Without a hold below the bed's rear lip, a heavy facing cut could tip the lathe's carriage forward. This part provides that hold and slides along with the saddle.

Datum: the bed's rear wall, the lip's underside, and the saddle's end nearest the chuck.

- Lip: it overhangs the wall by 30 mm. Leave 0.05 mm of running play.
- Saddle: its flat underside lies 0.05 below the lip's, from 31 to 80 mm off the wall, and is 517 mm long. It has M10 threads 56 mm off the wall, at 40, 185, 330 and 475 mm.
- End stop: a screw head in the wall, 16 mm across and 10 high, centred 11 mm below the lip. The part's end must strike it before the saddle reaches the chuck.

Load: 7 kN at the tool, 315 mm above the ways, against a span of 372 mm, lifts with 5.9 kN. Chips and coolant; 120 a year.

A flat plate is enough, because the saddle's underside already lies 0.05 mm below the lip's. Bolted against it, the plate has its running play without a step.

It is 517 mm long, like the saddle, and 76 wide, from 4 to 80 mm off the wall. So it reaches 26 mm under the lip. It also overlaps the stop screw's head by 6 mm, and its end serves as the carriage's stop.

The lip presses 39 mm inside the row of screws. At 15 mm thickness, less four 11 mm holes, the bending stress is 5,900 x 39/(473 x 15²/6) = 13 MPa. The plate is that thick to stay stiff, since any bending adds to the play.

The screws hold against the plate's outer edge as a heel: 5.9 x 63/24 = 15.5 kN, or 3.9 kN for each M10.

It is milled from flat C45 bar.

CAD program (CadQuery, mm):

```python
"""Rear keep plate.

The bed's rear wall is at y = 180, and the saddle's end nearest the chuck at x = -200.
z = 0 is the plate's top, 0.05 below the lip's underside.
"""

import cadquery as cq

BED_SIDE = 180
CLEAR = {4: 4.5, 5: 5.5, 6: 6.6, 8: 9, 10: 11, 12: 13.5, 16: 17.5, 20: 22}

APRON_X = (-200, 317)
SADDLE_REAR = 260
REAR_KEEP_SCREWS = [(x, 236) for x in (-160, -15, 130, 275)]

result = (
    cq.Workplane("XY", origin=(APRON_X[0], BED_SIDE + 4, -15))
    .box(APRON_X[1] - APRON_X[0], SADDLE_REAR - (BED_SIDE + 4), 15, centered=False)
    .edges("|Z")
    .fillet(3)
    .faces(">Z")
    .workplane(origin=(0, 0, 0))
    .pushPoints(REAR_KEEP_SCREWS)
    .hole(CLEAR[10])
)
```
